Two mast rails need joining at the top, behind a carriage that runs between them. Heights are from the floor, widths from the centre line, in mm. The rails' rear flanges are 14 thick, face each other at ±256 and end at 1,995; the carriage's brackets pass 25 in front of the flanges' rear faces. Blocks that end the lift bolt on with M8 screws at ±215, heights 1,894 and 1,924, and take up to 9.4 kN each upward. An off-centre load pushes a rail sideways with 4.2 kN. A ceiling panel hangs below at 1,871 between cheeks at ±203 that go down to 1,810; its M6 screws stand at 0 and ±160. An M12 × 1 switch sits at 241, height 1,975, and a radio's M5 screws at ±62, height 1,922. A cable passes from the radio to the front at 35, height 1,972, in a rubber bush for a 22 hole. The roof sheet's underside is at 1,998. The yearly need is 200.

A flat plate can do all of this: tie the rails, carry the stops and hold the small units. It is laser-cut from 12.7 mm S355, so it butts against the 14 mm flanges and stays inside the 25 mm behind the brackets.

The ceiling panel limits the middle to 127 mm of height. Outside the panel's cheeks there is room, so two ears, 44 mm wide, run down to 1,822 mm. They lengthen the joint along each rail to about 173 mm, and 9.4 kN over that length is only 54 N/mm. The stops push up to 41 mm inside the joint and 25 mm in front of the plate's middle, so they also bend and twist it with 385 and 235 N m. At the joint's ends that adds 77 and 47 N/mm; the three act at right angles and make 105 N/mm together. A weld 4 mm deep then bears 26 MPa.

The sideways push loads the joint more. The rails stand free for about 760 mm between the joint's middle and the bulkhead, which is welded to them up to 1,150. The plate is much stiffer than the rails and keeps their tops upright, so each rail takes half of the 4.2 kN and bends its joint with 2.1 kN × 380 mm, or 800 N m. That is 160 N/mm at the joint's ends; the push itself adds 12 in the same direction, and the rails' pull on the plate 18 along the joint. Even if the stops' full load came at the same time, the sum would be 263 N/mm and the weld would bear 66 MPa, which is little for S355.

The thickness also gives the M8 and M12 threads their depth, and leaves the lower edge wide enough for three blind M6 threads that hold the ceiling. A 22 mm hole passes a cable. The threads are cut before the plate is welded in.

The model, in FreeCAD:

```python
"""Top tie, drawn lying flat: x is the width from the centre line, y the height from the floor, and z runs rearward from the front face."""

import math
import FreeCAD as App
import Part
from FreeCAD import Vector

T2 = 1.9
T13 = 12.7
PITCH = {3: 0.5, 4: 0.7, 5: 0.8, 6: 1, 8: 1.25, 10: 1.5, 12: 1.75, 16: 2}
SIDES = (-1, 1)
HEIGHT = 2000
RAIL_Y = 256
GROMMET_D = 22
TIE_EAR_Y = 212
TIE_EAR_Z = 1822
NOTCH_Z = 1869
SOFFIT_SCREW_Y = (-160, 0, 160)
TIE_CABLE_HOLE = (35, 1972)
FORK_HIGH = 1600
BRACKET_Y = 233
BRACKET_TOP = 390
STOP_LUG_TOP = 274
STOP_Z = FORK_HIGH + STOP_LUG_TOP
STOP_Y0 = 200
STOP_W = 30
STOP_SCREWS = [(STOP_Y0 + STOP_W / 2, STOP_Z + z) for z in (20, 50)]
SWITCH_Y = BRACKET_Y + 8
SWITCH_HIGH_Z = FORK_HIGH + BRACKET_TOP - 15
EAR = 14
UNITS = {
    "Radio router": ((0, 1922), 110, 40, 34, {"computer": -35, "antenna": 0, "lidar": 35}, {}),
}


def tan(a):
    return math.tan(math.radians(a))


def holes(d, points):
    """Drills right through the tie, from front to rear."""
    return [Part.makeCylinder(d / 2, T13 + 2, Vector(x, y, -1)) for x, y in points]


def tapped(m, depth, points, into):
    """Blind threads that run from points in the direction into, drilled three pitches deeper."""
    core, drilled = (m - PITCH[m]) / 2, depth + 3 * PITCH[m]
    tools = []
    for p in points:
        tools += [
            Part.makeCylinder(m / 2, depth, p, into),
            Part.makeCylinder(core, drilled, p, into),
            Part.makeCone(core, 0, core / tan(59), p + into * drilled, into),
        ]
    return tools


def ears(name):
    """The two screw holes of a boxed unit, on its wall."""
    (u, v), width = UNITS[name][:2]
    return [(u + s * (width + EAR) / 2, v) for s in SIDES]


half = [(TIE_EAR_Y, NOTCH_Z + T2), (TIE_EAR_Y, TIE_EAR_Z), (RAIL_Y, TIE_EAR_Z), (RAIL_Y, HEIGHT - T2)]
points = [Vector(y, z, 0) for y, z in half + [(-y, z) for y, z in half[::-1]]]
tie = Part.Face(Part.makePolygon(points + points[:1])).extrude(Vector(0, 0, T13))

# Round the notch corners and the inner corners of the ears
for (y, z), r in zip(half[:2], (6, 3)):
    corners = [Vector(s * y, z, T13 / 2) for s in SIDES]
    tie = tie.makeFillet(r, [e for e in tie.Edges if any(e.CenterOfMass.distanceToPoint(c) < 1e-3 for c in corners)])

tools = holes(8, [(s * y, z) for s in SIDES for y, z in STOP_SCREWS])
tools += holes(5, ears("Radio router"))
tools += holes(12, [(SWITCH_Y, SWITCH_HIGH_Z)])
tools += holes(GROMMET_D, [TIE_CABLE_HOLE])
tools += tapped(6, 12, [Vector(y, NOTCH_Z + T2, T13 / 2) for y in SOFFIT_SCREW_Y], Vector(0, 1, 0))

result = tie.cut(tools).removeSplitter()
Part.show(result)
```
